This screw presses a swivelling pad onto the work with 1,000 N, or 1,900 N when a strong hand puts in 2.5 N m. It runs in an aluminium arm tapped 7/16-10 Acme (11.1 mm, pitch 2.54 mm) from 6.5 to 21.5 mm above the arm's underside, which is the datum. The pad has a round socket 7 mm in diameter with a 6 mm mouth, its lip closed over the ball after fitting; the socket's centre travels from 48.5 mm below the datum to 2.8 mm above it. At the lowest point the plastic handle, moulded over the screw's top in a socket 11.1 mm across and 20 mm deep, lands on the arm's upper face. The handle goes on first, so the lower end has to pass through the arm's 8.6 mm thread core. Make 24,000 a year for dusty workshops.

The travel fixes the lengths. From the ball's centre, the handle starts at 70 mm and the thread runs from 9.5 to 65.5 mm. That keeps about 9 mm of full thread engaged at the bottom of the travel and 7 mm at the top.

The 6.8 mm ball has 0.2 mm of play in its socket and passes through the arm's thread core, as does the 7.8 mm cone above it. A small flat on the ball's tip holds grease. The neck behind the ball is about 4.5 mm thick, so 1,000 N gives 63 MPa there. A slimmer neck would give more tilt, but it also has to take side knocks.

Above the thread, a 7.8 mm relief lets the threading tool run out. The last 20 mm return to the full 11.1 mm, to be knurled for the handle. C45 bar of 7/16 inch needs no turning on its outside diameter, and one lathe set-up does the rest. The finish is blackened.

The model, in build123d:

```python
"""Screw: z = 0 at the ball's centre, not at the arm's underside; the handle's end is up."""

from math import ceil, radians, tan
from build123d import *

THREAD_D, ROOT_D, ROOT_W, THREAD_ANGLE = 11.1, 8, 0.85, 29  # 7/16-10 Acme, ASME B1.5 form
PITCH = 2.54
THREAD_FROM, THREAD_TO, THREAD_CHAMFER = 9.5, 65.5, 1.6
BALL_D, BALL_FLAT, NECK_R = 6.8, 0.15, 1.5  # the flat at the tip holds grease
CORE_D, CONE_ANGLE = 7.8, 15
HANDLE_Z = 70
SHANK_L, SHANK_CHAMFER = 20, 0.8  # knurled, inside the handle
SCREW_TOP = HANDLE_Z + SHANK_L


def screw_section():
    """Half of the screw before it is threaded: x is the radius, y runs along the axis."""
    r, core = THREAD_D / 2, CORE_D / 2
    with BuildSketch() as section:
        Polygon((0, 0), (core - THREAD_FROM * tan(radians(CONE_ANGLE)), 0), (core, THREAD_FROM),
                (r, THREAD_FROM + THREAD_CHAMFER), (r, THREAD_TO - THREAD_CHAMFER), (core, THREAD_TO),
                (core, HANDLE_Z), (r, HANDLE_Z), (r, SCREW_TOP - SHANK_CHAMFER),
                (r - SHANK_CHAMFER, SCREW_TOP), (0, SCREW_TOP), align=None)
        Circle(BALL_D / 2)
        split(bisect_by=Plane.YZ)
        split(bisect_by=Plane.ZX.offset(BALL_FLAT - BALL_D / 2))
        fillet(section.vertices().sort_by_distance((0, BALL_D / 2))[0], NECK_R)
    return section.sketch


start, depth = THREAD_FROM - PITCH / 2, PITCH * 0.7
with BuildPart() as groove:
    with BuildLine():
        Helix(PITCH, PITCH, THREAD_D / 2)
    with BuildSketch(Plane.XZ):
        r, mouth = ROOT_D / 2, ROOT_W / 2 + depth * tan(radians(THREAD_ANGLE / 2))
        Polygon((r, -ROOT_W / 2), (r + depth, -mouth), (r + depth, mouth), (r, ROOT_W / 2), align=None)
    sweep(is_frenet=True)
with BuildPart() as screw:
    revolve(Plane.XZ * screw_section(), Axis.Z)
    with Locations([(0, 0, start + k * PITCH) for k in range(ceil((THREAD_TO - start) / PITCH))]):
        add(groove.part, mode=Mode.SUBTRACT)

result = screw.part
```
